- Hangs a carton gripper below and in front of a robot's flange.
- Datum: the flange axis, level, at the adapter's front face. X is up, Z outward.
- Adapter: 128 across, six M8 on an 80 circle.
- Gripper block: hangs under a surface at X −68, with six M6 at Z 30, 96 and 162, Y ±55, and a 1 mm gasket.
- An air valve with an M16 × 1.5 thread stands over the block at Z 140, Y 0.
- A vacuum switch on the upright face at X 92 (two M5, 44 apart), and a hose clamp above it (two M5, 28 apart).
- Two 3 mm gussets are welded to the side edges.
- Load: a 50 kg carton centred at Z 66, its centre of gravity 233 below X −68, shaken at 13 m/s² in any level direction.
- Carton dust. 400 a year.

Two flat faces at a right angle carry everything, so the bracket is one 6 mm sheet of S235, laser cut and folded. Six millimetres also gives the M16 × 1.5 port four turns of thread without a welded boss.

The upright face is 128 wide, like the adapter, and narrows to 48 toward the top. A first fold makes the shelf, which ends at Z 174, 12 past the last block screws. A second fold at the top makes a small tab for the hose clamp.

The load decides the gussets. Weight gives 490 × 0.066 = 32 N m at the lower fold, and shaking adds 650 × 0.233 = 151 N m. A bare fold of 128 × 6 would see 183,000 / 768 = 238 MPa, about the yield of S235. So both side edges are left straight and free along the fold for the gussets to be welded on.

The part in FreeCAD (millimetres):

```python
"""Tool bracket."""

import math
import FreeCAD as App
import Part
from FreeCAD import Vector

X = Vector(1, 0, 0)
Y = Vector(0, 1, 0)
Z = Vector(0, 0, 1)
SIDES = (-1, 1)  # near and far
CLEAR = {6: 6.6, 8: 9}


def polar(r, angle):
    return r * math.cos(math.radians(angle)), r * math.sin(math.radians(angle))


def circle_z(pcd, count, z):
    return [Vector(*polar(pcd / 2, 360 * k / count), z) for k in range(count)]


def holes(out, spots, d, depth):
    """Cutters for through holes: the way out of the metal, their mouths, diameter and depth."""
    return [Part.makeCylinder(d / 2, depth + 2, spot + out, out * -1) for spot in spots]


def bend(x, half, t, axis):
    """A quarter bend up from the sheet's edge at x, with an inner radius of t."""
    end = Part.Face(Part.makePolygon([Vector(x, -half, 0), Vector(x, half, 0), Vector(x, half, t), Vector(x, -half, t), Vector(x, -half, 0)]))
    return end.revolve(Vector(x, 0, 2 * t), axis, 90)


def flange(x, half, t, top, r):
    """An upright flat above a bend, with its top corners rounded."""
    plate = Part.makeBox(t, 2 * half, top - 2 * t, Vector(x, -half, 2 * t))
    corners = [e for e in plate.Edges if abs(e.CenterOfMass.z - top) < 0.01 and abs(abs(e.CenterOfMass.y) - half) < 0.01]
    return plate.makeFillet(r, corners)


WAVE_OUT = 22
BODY_NOSE_Z = 178

FLANGE_Z = (BODY_NOSE_Z + WAVE_OUT, BODY_NOSE_Z + 36)
ISO_PCD = 80
TOOL_FACE, BRACKET_T, TOOL_HALF = FLANGE_Z[1] + 16, 6, 64
SHELF_X = -68
TOOL_MIDDLE = 296
SHELF_MIDDLE, SHELF_HALF = 30, 78
BLOCK_SCREWS = [(SHELF_MIDDLE + x, s * 55, 0) for x in (-66, 0, 66) for s in SIDES]
BRACKET_TOP = 156
TOP_HALF = 24
EJECTOR_AT = SHELF_MIDDLE + 44
SWITCH_AT = 92
TOOL_CLIP = (BRACKET_TOP + 2 * BRACKET_T, 0, 42)
SHELF_Z = TOOL_MIDDLE - TOOL_FACE
BEND_X = SHELF_X + 2 * BRACKET_T

outline = [(BEND_X, -TOOL_HALF), (100, -TOOL_HALF), (150, -TOP_HALF), (BRACKET_TOP, -TOP_HALF),
           (BRACKET_TOP, TOP_HALF), (150, TOP_HALF), (100, TOOL_HALF), (BEND_X, TOOL_HALF)]
base = Part.Face(Part.makePolygon([Vector(x, y, 0) for x, y in outline + outline[:1]])).extrude(Z * BRACKET_T)
base = base.makeFillet(20, [e for e in base.Edges if abs(e.CenterOfMass.x - 100) < 0.01])

BRACKET = base.multiFuse([
    bend(BEND_X, TOOL_HALF, BRACKET_T, Y),
    flange(SHELF_X, TOOL_HALF, BRACKET_T, SHELF_Z + SHELF_MIDDLE + SHELF_HALF, 6),
    bend(BRACKET_TOP, TOP_HALF, BRACKET_T, Y * -1),
    flange(BRACKET_TOP + BRACKET_T, TOP_HALF, BRACKET_T, 2 * BRACKET_T + 46, 5),
]).removeSplitter()

BRACKET_HOLES = [
    *holes(Z, circle_z(ISO_PCD, 6, BRACKET_T), CLEAR[8], BRACKET_T),
    *holes(X, [Vector(SHELF_X + BRACKET_T, y, SHELF_Z + x) for x, y, _ in BLOCK_SCREWS], CLEAR[6], BRACKET_T),
    *holes(X, [Vector(SHELF_X + BRACKET_T, 0, SHELF_Z + EJECTOR_AT)], 16, BRACKET_T),
    *holes(Z, [Vector(SWITCH_AT, s * 22, BRACKET_T) for s in SIDES], 5, BRACKET_T),
    *holes(X, [Vector(TOOL_CLIP[0], s * 14, TOOL_CLIP[2]) for s in SIDES], 5, BRACKET_T),
]

result = BRACKET.cut(BRACKET_HOLES)
Part.show(result)
```
